On the deck of a field robot, one small mount holds a radio and its rod antenna.

Datum: the deck's top face, on the antenna's axis; x forward, y left.

- The antenna stands upright: 514 mm tall, 220 g, on an M16 stem 16 mm long.
- The radio lies level and points to the rear: 160 mm long, 40 mm across, 180 g, on the same kind of stem. It must clear the deck by 10 mm.
- Both stems are held by nuts 24 mm across flats, which a spanner must reach. A 4 mm lead joins the stems' inner ends.
- Two M5 bolts come up through the 5 mm deck at x = ±14, y = -22.
- Leaves drag on the antenna's tip with 5 N.
- Rain and dust; the stems seal themselves.
- Two a year.

The mount needs an upright face, a level face and a foot, all joined stiffly. A slice of square tube has all three without a bend or a weld. I saw 75 mm off a 75 × 75 × 3 mm section of 6063 and lay it with its open ends to the sides. A spanner and the short lead go in there.

The two 16.5 mm holes sit in the middle of the top and of the rear wall. That puts the radio's axis 37.5 mm up, so its body clears the deck by 17.5 mm. The bolt holes lie 22 mm off centre, close to one open end, where their nuts can be held.

Leaf drag tips the bracket with 5 N × 589 mm = 2.9 Nm. Along the robot, the bolts 28 mm apart share this as a pair of about 105 N. The edges are tumbled and the metal stays bare.

The part in CadQuery (millimetres):

```python
"""Radio bracket. The origin is the middle of the tube, 37.5 mm above the deck's top face."""

import cadquery as cq

MEDIUM = 3
CLEAR = {2: 2.4, 3: 3.4, 4: 4.5, 5: 5.5, 6: 6.6, 8: 9, 16: 16.3, 22: 22.3}
ANTENNA_HOLE = 16.5
RADIO_TUBE = 75

h = RADIO_TUBE / 2
bracket = (
    cq.Workplane("XZ")
    .rect(RADIO_TUBE, RADIO_TUBE)
    .rect(RADIO_TUBE - 2 * MEDIUM, RADIO_TUBE - 2 * MEDIUM)
    .extrude(h, both=True)
    .faces("<X").workplane(origin=(0, 0, 0)).hole(ANTENNA_HOLE, MEDIUM)
    .faces(">Z").workplane(origin=(0, 0, 0)).hole(ANTENNA_HOLE, MEDIUM)
    .faces("<Z").workplane(origin=(0, -22, 0))
    .pushPoints([(x, 0) for x in (-14, 14)])
    .hole(CLEAR[5], MEDIUM)
)

result = bracket
```
